Two fixed plates in a turbomolecular pump stand between spinning 116 mm discs and guide the gas that the discs drag along, inward over the plate's top and outward underneath. Because the rotor is one piece, each plate comes as two halves that slide in from the sides, which makes 8,000 halves a year. The discs turn clockwise, seen from above, at 60,000 rpm on a 42 mm hub and are 9.8 mm apart face to face, with the plate midway; a knock can move their rims by 0.26 mm, and rings with a 128 mm bore clamp the plate's edge from above and below inside a 133.1 mm skirt.

Each face has six spiral grooves, 10 mm wide and 3 mm deep. Those on top wind inward with the rotor. The same pattern turned over drives gas outward underneath, so one shape serves both faces and all four halves. Six grooves also repeat after half a turn, and therefore meet across the joint.

The plate is 9 mm thick, which leaves 0.4 mm to each disc, more than the 0.26 mm that a knock can use up. Between the grooves of the two faces 3 mm of metal remains, and no hole lets gas slip back.

Outside, the grooves end at radius 63 mm, 5 mm beyond the discs, so gas coming round a disc's rim can enter them. The plain edge beyond is what the rings clamp. Inside, they open into a 52 mm eye, and the 5 mm round the hub takes the gas to the lower face.

The halves are milled from 6061, which cuts quickly.

The part in FreeCAD (millimetres):

```python
"""Drag stator half."""

import FreeCAD as App
import Part
from FreeCAD import Vector
from math import cos, radians, sin, sqrt

DRAG_T, DRAG_EYE_D = 9, 52
SPIRALS, SPIRAL_IN, SPIRAL_OUT, SPIRAL_TURN, SPIRAL_W, SPIRAL_DEPTH = 6, 21, 58, 140, 10, 3
NEST_D = 133
SPLIT_X = 0.02


def polar(r, angle):
    return Vector(r * cos(radians(angle)), r * sin(radians(angle)), 0)


def spiral():
    """One groove as seen from above: it winds inward with the rotor."""
    middle = Part.Arc(
        polar(SPIRAL_IN, 0),
        polar((SPIRAL_IN + SPIRAL_OUT) / 2, SPIRAL_TURN / 2),
        polar(SPIRAL_OUT, SPIRAL_TURN),
    ).toShape()
    first, last = middle.FirstParameter, middle.LastParameter
    params = (first, (first + last) / 2, last)
    a, m, b = [middle.valueAt(u) for u in params]
    ta, tm, tb = [middle.tangentAt(u) * (SPIRAL_W / 2) for u in params]
    na, nm, nb = [Vector(-t.y, t.x, 0) for t in (ta, tm, tb)]
    outline = Part.Wire([
        Part.Arc(a + na, m + nm, b + nb).toShape(),
        Part.Arc(b + nb, b + tb, b - nb).toShape(),  # round end
        Part.Arc(b - nb, m - nm, a - na).toShape(),
        Part.Arc(a - na, a - ta, a + na).toShape(),  # round end
    ])
    return Part.Face(outline)


def half_ring():
    """The blank, cut off just beside the YZ plane."""
    outer, inner = NEST_D / 2, DRAG_EYE_D / 2
    y_out = sqrt(outer**2 - SPLIT_X**2)
    y_in = sqrt(inner**2 - SPLIT_X**2)
    z = -DRAG_T / 2
    p1, p2 = Vector(SPLIT_X, -y_out, z), Vector(SPLIT_X, y_out, z)
    p3, p4 = Vector(SPLIT_X, y_in, z), Vector(SPLIT_X, -y_in, z)
    outline = Part.Wire([
        Part.Arc(p1, Vector(outer, 0, z), p2).toShape(),
        Part.LineSegment(p2, p3).toShape(),
        Part.Arc(p3, Vector(inner, 0, z), p4).toShape(),
        Part.LineSegment(p4, p1).toShape(),
    ])
    return Part.Face(outline).extrude(Vector(0, 0, DRAG_T))


groove = spiral().extrude(Vector(0, 0, SPIRAL_DEPTH))
groove.translate(Vector(0, 0, DRAG_T / 2 - SPIRAL_DEPTH))

grooves = []
for turn in 0, 180:  # turned over, the same grooves pump outward
    face_groove = groove.rotated(Vector(0, 0, 0), Vector(1, 0, 0), turn)
    for i in range(SPIRALS):
        grooves.append(face_groove.rotated(Vector(0, 0, 0), Vector(0, 0, 1), i * 360 / SPIRALS))

half = half_ring().cut(grooves).removeSplitter()

result = half
Part.show(result)
```
